Job: hold the robot's ring-shaped top cover, a 3 mm plastic forming, to the chassis plate. Four places, two on each side.

All sizes are from the robot's middle and the floor. The plate's top is at 222, with one tapped M4 hole at each place, 183 out. The cover begins at 275. Its inner wall, which faces the middle, is 199 out at that height, flat there, and leans outward by 3 degrees as it rises. No screw may show in the cover. Inside the ring a lifting deck moves up and down: its skirt is 193 out and its lower edge sinks to 256.

Someone may lean on the cover's outer rim, 239 out. Reckon with 50 N down for each bracket. The yearly need is 800.

With no screw allowed in the cover, the joint there is bonded, and the M4 screw at the foot is what service undoes.

The bracket is one strip of 2 mm S235, 36 wide, laser-cut and folded once. Its foot is 22 mm long with a 4.5 mm hole. The upright leans 3 degrees like the wall and leaves 0.1 mm for the adhesive. It reaches 22 mm up the wall, which gives a bond of 36 × 22 mm.

Thin sheet matters here, because only 6 mm lie between wall and deck skirt. With 2 mm the lowered deck still passes with almost 3 mm to spare.

The rim load acts 44 mm outside the upright: 50 × 44 / 24 mm³ = 92 MPa, well under S235's yield. Black powder coating hides it in the gap.

The part in build123d (millimetres):

```python
"""Cover bracket. The origin is the middle of the screw hole, on the chassis plate's top (183 out, 222 up); x points outward, z up."""

import math
from build123d import *

TOP_Z = 275
TOP_DRAFT = 3
WELL_PLAN = (398, 518, 60)
PLATE_Z = 216
PLATE_T = 6
PLATE_TOP = PLATE_Z + PLATE_T
STEEL_T = 2
COVER_FOOT = (183, 160)
ORIGIN = [(0, 0)]
UP = (0, 0, 1)
RIGHT = (1, 0, 0)
ASTERN = (0, 1, 0)
CLEAR = {3: 3.4, 4: 4.5, 5: 5.5, 6: 6.6, 8: 9}  # ISO 273 medium


def tan(degrees):
    return math.tan(math.radians(degrees))


def boss(d, start, end, spots=ORIGIN, axis="z", mode=Mode.ADD):
    """Cylinders along an axis; a spot gives the other two coordinates, in the order x, y, z."""
    middle = (start + end) / 2
    place = {"x": lambda a, b: Location((middle, a, b), (0, 90, 0)), "y": lambda a, b: Location((a, middle, b), (90, 0, 0)), "z": lambda a, b: Location((a, b, middle))}[axis]
    with Locations(*[place(*spot) for spot in spots]):
        Cylinder(d / 2, abs(end - start), mode=mode)


def hole(d, start, end, spots=ORIGIN, axis="z"):
    boss(d, start, end, spots, axis, Mode.SUBTRACT)


def pad(sketch, start, end, axis="z", mode=Mode.ADD):
    """Extrudes a sketch along an axis; its x and y are the other two coordinates, in the order x, y, z."""
    plane, way = {"x": (Plane.YZ.offset(start), RIGHT), "y": (Plane.XZ.offset(-start), ASTERN), "z": (Plane.XY.offset(start), UP)}[axis]
    extrude(plane * sketch, amount=end - start, dir=way, mode=mode)


def outline(*corners):
    """A polygon; a corner with a third number is rounded to that radius."""
    if sum(a[0] * b[1] - a[1] * b[0] for a, b in zip(corners, corners[1:] + corners[:1])) < 0:
        corners = corners[::-1]
    with BuildSketch() as shape:
        Polygon(*[c[:2] for c in corners], align=None)
        for c in corners:
            if len(c) > 2 and c[2]:
                fillet(shape.vertices().sort_by_distance((*c[:2], 0))[0], c[2])
    return shape.sketch


def bent(path, t, r):
    """Section of a bent sheet with inside radius r. The path runs along one face; the sheet lies to its left."""
    points = [Vector(*p) for p in path]
    ways = [(b - a).normalized() for a, b in zip(points, points[1:])]
    near, far = [], []
    for p, a, b in zip(points, ways[:1] + ways, ways + ways[-1:]):
        q, turn = p + Vector(-a.Y - b.Y, a.X + b.X) * (t / (1 + a.dot(b))), a.cross(b).Z
        radii = (0, 0) if abs(turn) < 1e-6 else (r + t, r) if turn > 0 else (r, r + t)
        near.append((p.X, p.Y, radii[0]))
        far.append((q.X, q.Y, radii[1]))
    return outline(*near, *far[::-1])


face = WELL_PLAN[0] / 2 - 0.1 - COVER_FOOT[0]
with BuildPart() as bracket:
    pad(bent([(-9, 0), (face - (TOP_Z - PLATE_TOP) * tan(TOP_DRAFT), 0), (face + 22 * tan(TOP_DRAFT), TOP_Z - PLATE_TOP + 22)], STEEL_T, STEEL_T), -18, 18, "y")
    hole(CLEAR[4], 0, STEEL_T)

result = bracket.part
```
